Thigh and calf of an exoskeleton's wearer press against a metal cuff, with up to 490 N at rated torque, and need a soft layer between. The cuff's inner face has a flat 36 mm wide, then on each side a bend of 24 mm radius through 35 degrees and 26 mm of straight. It is 68 mm high with corners of 10 mm radius. Into it stand two screw heads, 7.6 mm across and 2.2 high, at mid-height 13 mm to either side of the centre, and two rivet heads, 7 mm across and 2.4 high, at mid-height 8 mm beyond each bend. The layer is worn over clothes, every day; 80 a year.

Metal edges and fastener heads are what would hurt, so they set the shape. The liner is 5 mm foam, about twice as thick as the heads are high. Holes of 9 mm let the heads sink in, and the limb rests on foam that stands about 2.6 mm above them while unloaded. Seen from the limb the liner is about 105 x 74 mm, so 490 N presses it with about 0.06 MPa. Soft upholstery foam would go flat under that and let the heads through. It must be a firm closed-cell foam, such as EVA, that bears at least 0.1 MPa at 25% compression: it then gives by less than 1.3 mm, and at least 1.3 mm stays above the heads.

The foam stands 3 mm beyond the cuff all round, which makes it 74 mm high. A limb that rolls over the rim meets foam first. Its corners have a 10 mm radius, so they don't lift when clothes rub past.

It is cut flat from sheet, about 120 mm long at mid-thickness, with its four holes. Foam follows the cuff's bends by hand and is glued in, so it needs no forming tool.

CAD program (OpenSCAD, mm):

```openscad
/* Tall cuff liner. The origin is at the centre of the cuff's outer face, 3 mm outside the inner face that the liner is glued to; y runs toward the limb, z along the cuff's height. */

$fn = 96;

CARRIER_SCREW_X = 13;
SHELL_T = 3;
SHELL_H = [68, 40];
SHELL_FLAT = 36;
SHELL_BEND = 25.5;
WING = 35;
WING_L = 26;
RIVET_AT = 8;
LINER_T = 5;
LINER_OVER = 3;

size = 0;
thickness = LINER_T;
height = SHELL_H[size] + 2 * LINER_OVER;
length = WING_L + LINER_OVER;
corner_r = 10;
screw_hole = 9;
rivet_hole = 9;
bend_steps = 20;
eps = 0.01;

function polar(radius, angle) = radius * [cos(angle), sin(angle)];

// A point on the bend at +x, so far inward of the cuff's outer face.
function on_bend(angle, inward) =
    [SHELL_FLAT / 2, SHELL_BEND + SHELL_T / 2]
    + polar(SHELL_BEND + SHELL_T / 2 - inward, angle);

// A point so far along a cuff's wing, and so far inward of its outer face.
function on_wing(along, inward) = on_bend(WING - 90, inward) + polar(along, WING);

// One face of the liner at +x, from the flat to the wing's tip.
function face_points(inward) = concat(
    [for (i = [0:bend_steps]) on_bend(-90 + WING * i / bend_steps, inward)],
    [on_wing(length, inward)]
);

function reversed(points) = [for (i = [len(points) - 1:-1:0]) points[i]];

// The section of the bent sheet.
module band_section() {
    half = concat(face_points(SHELL_T), reversed(face_points(SHELL_T + thickness)));
    polygon(concat(half, [for (p = reversed(half)) [-p[0], p[1]]]));
}

// On both wings' outer faces, with x toward the wing's tip and y inward.
module on_wings(along) {
    for (way = [0, 1])
        mirror([way, 0, 0])
            translate(on_wing(along, 0))
                rotate([0, 0, WING])
                    children();
}

// What the rounding takes off the two corners of a wing's tip.
module tip_corners() {
    depth = SHELL_T + thickness + 1;
    for (end = [0, 1])
        mirror([0, 0, end])
            translate([-corner_r, depth, height / 2 - corner_r])
                rotate([90, 0, 0])
                    linear_extrude(depth)
                        difference() {
                            square(corner_r + 1);
                            circle(corner_r);
                        }
}

difference() {
    linear_extrude(height, center = true)
        band_section();

    on_wings(length)
        tip_corners();

    for (x = [-CARRIER_SCREW_X, CARRIER_SCREW_X])
        translate([x, 0, 0])
            rotate([-90, 0, 0])
                cylinder(d = screw_hole, h = SHELL_T + LINER_T + eps);

    on_wings(RIVET_AT)
        rotate([-90, 0, 0])
            cylinder(d = rivet_hole, h = SHELL_T + LINER_T + 1);
}
```
